- Insulates the underside and edges of a mains circuit board from the earthed steel case around it.
- Datum: x from the case's middle, y back from its front face, z up from the inner floor.
- The case walls' inner faces are 142.2 apart. The board is 138 wide, y 19 to 254, z 7 to 8.6; its pins reach 1.5 below it, and live screw heads 2.4.
- Up to 390 V on the board. Bare copper needs 2.5 of air to the case, or a solid barrier. Behind y 242 there is only low voltage.
- Standoffs 4.2 across at (-64,25), (64,25), (-10,25), (64,96), (64,143), (-49,149), (0,173).
- Tabs of the front plate lie inside the walls up to y 16; cable clips sit on one wall from z 50 up.
- Warm air; flame-retardant material required.
- 4,500 a year.

Under the board there is air enough: the screw heads, which reach lowest, end 4.6 above the steel. At the edges there isn't, since (142.2 - 138) / 2 = 2.1, less than the 2.5 required. So the barrier has to turn up the sides as well as cover the floor.

It is one piece of 0.5 mm flame-retardant polycarbonate film with an adhesive back. It is cut on a steel-rule die, a cheap tool for this volume, and its sides are folded warm.

The sides are 24 high, which puts their edge 15.4 above the board's top and well below the clips. The film runs from y 19, behind the plate's tabs, to y 242, where the mains side has ended. Seven 5 mm holes leave 0.4 round the standoffs, so the film drops over them and the board still seats on metal.

The model, in FreeCAD:

```python
"""Liner."""

import FreeCAD as App
import Part
from FreeCAD import Vector

CASE_W = 144.2
CASE_T = 1
LINER_T = 0.5
LINER_H = 24
LINER_HOLE = 5
LINER_TO = 242
BOARD_FROM = 19
BOARD_HOLES = ((-64, 25), (64, 25), (-49, 149), (64, 143), (-44, 248), (44, 248), (-10, 25), (0, 173), (64, 96))
LINER_HOLES = [(x, y) for x, y in BOARD_HOLES if y < LINER_TO]

t, side, length = LINER_T, CASE_W / 2 - CASE_T, LINER_TO - BOARD_FROM


def rounded_box(half_width, bottom, radius):
    box = Part.makeBox(2 * half_width, length, LINER_H - bottom, Vector(-half_width, BOARD_FROM, bottom))
    edges = [
        e
        for e in box.Edges
        if abs(e.CenterOfMass.z - bottom) < 1e-6 and abs(e.tangentAt(e.FirstParameter).y) > 0.9
    ]
    return box.makeFillet(radius, edges)


inside = rounded_box(side - t, t, t)
holes = [Part.makeCylinder(LINER_HOLE / 2, 3 * t, Vector(x, y, -t)) for x, y in LINER_HOLES]
liner = rounded_box(side, 0, 2 * t).cut(inside).cut(holes)

result = liner
Part.show(result)
```
